- Job: close the top of a drone's centre frame and tie its arm and leg sockets together.
- Datum: aircraft centre, x right, y rearward.
- Arm sockets: four, on lines 42° from x that cross the centreline at y = ±60. Each has M4 threads on a 20 × 29 mm pattern, centred 127 mm along its line.
- Leg sockets: M4 threads at x = ±90 and ±112, y = 16 and 34.
- Webs: M3 at x = ±77, y = ±12 and ±36. Posts: M3 at (±77, ±80) and (±92, ±85).
- A 110 × 104 mm circuit board below must lift out upwards.
- Screws below at (±46, ±150) and (±104, −40) need driver access.
- Cable grommet: 30 mm hole at (0, 126). Battery socket: 26 × 13 mm body at (0, −150), M3 at x = ±19.
- Load: each leg socket pushes inward with up to 4.3 kN on landing.
- Room: x ±127, y ±187.
- 40 a year.

The landing load lies in the plane of the plate, so a flat sheet does the job. I use 2 mm 7075-T6, laser cut and anodised. Four M4 screws share 4.3 kN at each leg: 4,300 / (4 × 4 × 2) = 134 MPa of bearing stress, well below the alloy's yield of about 500 MPa.

The outline is an octagon, 244 × 344 mm. Its four slanted edges lie square to the arms, 143 mm along them, so the plate covers all the socket screws.

The central window is 114 × 124 mm, which lets the board out with 2 mm to spare at each side. It also forces the leg load to run round it, so the strips beside it need proof in a drop test. Smaller windows sit over the six hidden screws and save weight elsewhere. The access and lightening windows have 7 mm corners to limit stress peaks.

CAD program (build123d, mm):

```python
"""Top plate."""

import math
from build123d import *

ARM_Z = 461
ARM_Y = 60
ARM_ANGLE = 42
CORNERS = [(1, -1), (1, 1), (-1, 1), (-1, -1)]  # front right, rear right, rear left, front left
BLOCK_END = 143
BLOCK_H = 42
BLOCK_HOLES = [(s, y) for s in (117, 137) for y in (-14.5, 14.5)]
FRAME_T, FRAME_X, FRAME_Y = 2, 122, 172
FRAME_LOW = ARM_Z - BLOCK_H / 2 - FRAME_T
WEB_X = 77
WEB_Y = (-80, -36, -12, 12, 36, 80)
TRAY_POSTS = [(sx * WEB_X, sy * WEB_Y[-1]) for sx, sy in CORNERS]
WEB_SCREWS = [(sx * WEB_X, y) for sx in (1, -1) for y in WEB_Y[1:-1]]
DECK_POSTS = [(sx * 92, sy * 85) for sx, sy in CORNERS]
BOARD_WAY = (57, 62)  # half the window that the board lifts out through
RISER_Y = 126
RISER_D = 30
INLET_Y = -150
INLET_SIZE = (26, 13)
INLET_SCREW = 19
SKID_X = 283
SKID_Z = 26
LEG_Y = 25
SPLAY = 21
FOOT_Z = FRAME_LOW + FRAME_T  # leg socket
FOOT_RUN = (FOOT_Z - SKID_Z) / math.cos(math.radians(SPLAY))
FOOT_X = SKID_X - FOOT_RUN * math.sin(math.radians(SPLAY))
FOOT_TOP_X = (-12, -34)
FOOT_HOLE_Y = 9
CLEAR = {3: 3.4, 4: 4.5}


def polar(r, angle):
    return r * math.cos(math.radians(angle)), r * math.sin(math.radians(angle))


def window(xs, ys, corner, plane=Plane.XY):
    """A rounded rectangle between two x and two y of a plane."""
    with BuildSketch(plane) as sketch:
        with Locations((sum(xs) / 2, sum(ys) / 2)):
            RectangleRounded(abs(xs[1] - xs[0]), abs(ys[1] - ys[0]), corner)
    return sketch.sketch


ARMS = [Pos(0, sy * ARM_Y, ARM_Z) * Rot(0, 0, 90 * sy - sx * sy * (90 - ARM_ANGLE)) for sx, sy in CORNERS]
SIDES = [Pos(0, LEG_Y, 0) * Rot(0, 0, turn) for turn in (0, 180)]
FEET = [side * Pos(FOOT_X, 0, FOOT_Z) for side in SIDES]


def point(frame, x=0, y=0, z=0):
    return tuple(round(v, 4) for v in (frame * Pos(x, y, z)).position)


def frame_outline():
    along, across = polar(1, ARM_ANGLE)
    nose_x = (BLOCK_END - (FRAME_Y - ARM_Y) * across) / along
    side_y = ARM_Y + (BLOCK_END - FRAME_X * along) / across
    right = [(nose_x, -FRAME_Y), (FRAME_X, -side_y), (FRAME_X, side_y), (nose_x, FRAME_Y)]
    with BuildSketch() as outline:
        Polygon(*right, *[(-x, y) for x, y in reversed(right)], align=None)
        fillet(outline.vertices(), 15)
        with Locations(*[point(arm, s, y)[:2] for arm in ARMS for s, y in BLOCK_HOLES]):
            Circle(CLEAR[4] / 2, mode=Mode.SUBTRACT)
        with Locations(*TRAY_POSTS, *DECK_POSTS, *WEB_SCREWS):
            Circle(CLEAR[3] / 2, mode=Mode.SUBTRACT)
    return outline.sketch


def both_sides(windows):
    return [window((s * xs[0], s * xs[1]), ys, 7) for xs, ys in windows for s in (1, -1)]


def foot_holes(xs):
    return [point(foot, x, s * FOOT_HOLE_Y)[:2] for foot in FEET for x in xs for s in (1, -1)]


with BuildPart() as plate:
    with BuildSketch():
        add(frame_outline())
        RectangleRounded(2 * BOARD_WAY[0], 2 * BOARD_WAY[1], 7, mode=Mode.SUBTRACT)
        add(both_sides([((84, 114), (-76, -4)), ((84, 114), (52, 77)), ((26, 62), (90, 158)), ((30, 62), (-158, -90))]), mode=Mode.SUBTRACT)
        add(window((-20, 20), (-122, -84), 7), mode=Mode.SUBTRACT)
        with Locations(*foot_holes(FOOT_TOP_X)):
            Circle(CLEAR[4] / 2, mode=Mode.SUBTRACT)
        with Locations((0, RISER_Y)):
            Circle(RISER_D / 2, mode=Mode.SUBTRACT)
        with Locations((0, INLET_Y)):
            RectangleRounded(INLET_SIZE[0] + 1, INLET_SIZE[1] + 1, 2, mode=Mode.SUBTRACT)
            with Locations((INLET_SCREW, 0), (-INLET_SCREW, 0)):
                Circle(CLEAR[3] / 2, mode=Mode.SUBTRACT)
    extrude(amount=FRAME_T)

result = plate.part
```
